This is the fixed seat of a vacuum angle valve, and it joins the valve's body to its foot. Heights are from the underside of the foot flange, a seal face that must stay flat.

- Foot flange: stainless, 8 mm thick, bore 26.4 mm.
- Body: starts at z = 27, bore 36 mm, M44 × 1 outside thread. It must come off by hand and turn to any angle before it is clamped.
- Clamping: a union nut 14 mm long, with a 2 mm lip of 38.3 mm bore at its lower end. It needs at least 9 mm of free drop to clear the body's thread.
- Poppet: 30 mm face, closing at z = 41 with 175 N. Its rubber ring lands between 21.5 and 24.5 mm diameter, then metal meets metal outside it.

Gas passage: no smaller than the 19 mm side branch. The gas is backing vacuum with oil vapour. 200 a year.

One turned piece does everything, so seat, spigot and bore can be cut in one chucking and run true. Stainless welds to the flange and stands the oil vapour.

The bore is 20 mm. The sealing face runs from there to 29.2 mm, wide enough for both the rubber and the poppet's metal rim; 175 N on that metal is under 1 MPa.

A 35.9 mm spigot enters the body, with a groove for a 32 × 2 O-ring squeezed about 22 %. It seals at any angle. Below it, a 42.4 mm shoulder, 3 mm thick, passes through the nut's thread and is caught by its lip; a 38 mm land centres the lip.

The 28 mm neck leaves 14 mm between lip and flange, so the nut can drop clear. The neck's end, 26 mm across, stops 2.5 mm inside the flange, which keeps the weld clear of the seal face.

The part in CadQuery (millimetres):

```python
"""Valve seat."""

import cadquery as cq

SLIP = 0.1
EDGE = 0.4
GROOVE = {4: (5, 3), 2: (2.7, 1.5)}  # O-ring cord: groove width and depth
RADIAL_GLAND = 1.55
FORE_Z = 159
FORE_T = 6
FOOT_Z, FOOT_T, NECK_D, NECK_END, NECK_WELD = FORE_Z + FORE_T, 8, 28, 26, 2.5  # the weld lies sunk in the flange
BODY_Z = 192
BODY_BORE = 36
SPIGOT = 6.5
SHOULDER_D = 42.4
RING_LIP = 2
SEAT_Z, SEAT_BORE, SEAT_COLLAR, GLAND_AT = 206, 20, 3, 1.8
POPPET_D = 30
CYLINDER_D = 38


def turned(*corners):
    """A turned piece, from corners (diameter, z)."""
    return (
        cq.Workplane("XZ")
        .polyline([(d / 2, z) for d, z in corners])
        .close()
        .revolve(360, (0, 0, 0), (0, 1, 0))
    )


def gland(bore, z, room=RADIAL_GLAND):
    """The groove for a 2 mm O-ring that seals in this bore."""
    return (
        cq.Workplane("XY", origin=(0, 0, z))
        .circle(bore / 2)
        .circle(bore / 2 - room)
        .extrude(GROOVE[2][0])
    )


SEAT_GLAND = BODY_Z - FOOT_Z + GLAND_AT

body, top, spigot = BODY_Z - FOOT_Z, SEAT_Z - FOOT_Z, BODY_BORE - SLIP
collar = body - SEAT_COLLAR

result = turned(
    (SEAT_BORE, NECK_WELD),
    (NECK_END, NECK_WELD),
    (NECK_END, FOOT_T),
    (NECK_D, FOOT_T),
    (NECK_D, collar - RING_LIP),
    (CYLINDER_D - 2 * EDGE, collar - RING_LIP),
    (CYLINDER_D, collar - RING_LIP + EDGE),
    (CYLINDER_D, collar),
    (SHOULDER_D, collar),
    (SHOULDER_D, body),
    (spigot, body),
    (spigot, body + SPIGOT - EDGE),
    (spigot - 2 * EDGE, body + SPIGOT),
    (POPPET_D, body + SPIGOT),
    (POPPET_D, top - EDGE),
    (POPPET_D - 2 * EDGE, top),
    (SEAT_BORE, top),
).cut(gland(BODY_BORE, SEAT_GLAND))
```
